In a small robot servo this gear takes the motor's speed down for the first time, and 30,000 are made a year. It spins on a fixed 2 mm steel pin; heights count from the boss it runs on. The motor's pinion (module 0.3, 9 teeth, 25° pressure angle, shift +0.26) stands 5.7 mm away at heights 0 to 1.7, and the wheel to be driven (module 0.4, 43 teeth, 25°, shift −0.26) is 10.8 mm away at 1.3 to 2.3. The next part on the pin begins at 2.5. Under the gear a ring groove, 1.7 to 3.1 mm from the axis, leaves 0.6 mm free. On its board the motor stalls at 8.4 mN m and runs at 15,000 rpm; the train is greased.

The centre distances settle the teeth: 2 × 5.7 / 0.3 − 9 = 29 on the wheel, and 2 × 10.8 / 0.4 − 43 = 11 on the pinion. The step is 3.2:1, so the gear turns at about 4,650 rpm and passes 27 mN m at stall.

Wheel and pinion are one moulding in glass-filled nylon, which needs no joint between them and runs well on a greased pin. The wheel is 1 mm thick; the pinion above it is 1.3 mm long and overlaps the whole face of the driven wheel. Together they leave 0.1 mm of end play at each side.

The 2.08 mm bore leaves about 0.8 mm of wall under the pinion's roots. Those roots are fully rounded, because eleven small teeth would otherwise crack there first. The mould's gate goes on the underside over the ring groove, where its stub cannot rub.

The model, in CadQuery:

```python
"""First gear. Its axis is z; the top of the boss it runs on lies at z = 1.4, so heights here are 1.4 mm more than from the boss."""

from math import acos, atan2, cos, pi, radians, sin, sqrt, tan
import cadquery as cq

LEAD_IN = 0.3
PIN_D = 2
STAGES = [(0.3, 9, 29), (0.4, 11, 43), (0.6, 9, 27), (0.6, 10, 26), (0.8, 9, 23)]  # module, pinion, wheel: 251:1, or 32:1 without the third and fourth
LAYERS = [(1.5, 2.5), (2.7, 3.7), (3.9, 5.3), (5.5, 8.8), (9, 14.3)]  # faces of each stage's wheel
SHIFT, ADDENDUM, DEDENDUM, ROOT_ROUND, BACKLASH, PRESSURE_ANGLE, END_PLAY = 0.26, 0.92, 1.2, 0.45, 0.06, 25, 0.1
CENTRES = [m * (a + b) / 2 for m, a, b in STAGES]
PIN_A_X, PIN_B_X = -1.5, 1.9  # the pins stand staggered, which makes room for large wheels
PIN_A = PIN_A_X, -sqrt(CENTRES[4] ** 2 - PIN_A_X ** 2)
PIN_B = PIN_B_X, PIN_A[1] - sqrt(CENTRES[1] ** 2 - (PIN_B_X - PIN_A_X) ** 2)
MOTOR_Y = PIN_B[1] - sqrt(CENTRES[0] ** 2 - PIN_B_X ** 2)
AXLES = [(0, MOTOR_Y), PIN_B, PIN_A, PIN_B, PIN_A, (0, 0)]  # of each stage's pinion, and of the output


def teeth(stage, pinion, z0, z1):
    """Involute teeth with fully rounded roots, about the origin: a tooth of the pinion and a gap of the wheel face each other."""
    module, count, shift = STAGES[stage][0], STAGES[stage][2 - pinion], SHIFT if pinion else -SHIFT
    (x0, y0), (x1, y1) = AXLES[stage], AXLES[stage + 1]
    first = atan2(y1 - y0, x1 - x0) + (0 if pinion else pi + pi / count)
    pitch_r, alpha = module * count / 2, radians(PRESSURE_ANGLE)
    base_r, root_r, tip_r = pitch_r * cos(alpha), pitch_r + module * (shift - DEDENDUM), pitch_r + module * (shift + ADDENDUM)
    low_r = max(base_r, root_r + ROOT_ROUND * module)

    def involute(r):
        a = acos(min(base_r / r, 1))
        return tan(a) - a

    def half(r):
        return (module * (pi / 2 + 2 * shift * tan(alpha)) - BACKLASH / 2) / (2 * pitch_r) + involute(pitch_r) - involute(r)

    def at(r, side, k):
        angle = first + 2 * pi * k / count + side * half(r)
        return r * cos(angle), r * sin(angle)

    mid_r = (low_r + tip_r) / 2
    outline = cq.Workplane("XY", origin=(0, 0, z0)).moveTo(*at(low_r, -1, 0))
    for k in range(count):
        outline = (
            outline
            .threePointArc(at(mid_r, -1, k), at(tip_r, -1, k))
            .threePointArc(at(tip_r, 0, k), at(tip_r, 1, k))
            .threePointArc(at(mid_r, 1, k), at(low_r, 1, k))
            .threePointArc(at(root_r, 0, k + 0.5), at(low_r, -1, k + 1))
        )
    return outline.close().extrude(z1 - z0)


wheel = 0
pinion = 1

(z0, z1), top = LAYERS[wheel], LAYERS[pinion][1] + END_PLAY

gear = teeth(wheel, False, z0, z1).union(teeth(pinion, True, z1, top))

# Round hole with a lead-in at its mouth, z0
bore_d = PIN_D + 0.08
mouth = cq.Workplane("XY", origin=(0, 0, z0))
gear = gear.cut(mouth.circle(bore_d / 2).extrude(top - z0))
gear = gear.cut(mouth.circle(bore_d / 2 + LEAD_IN).extrude(LEAD_IN + 0.1, taper=45))

result = gear
```
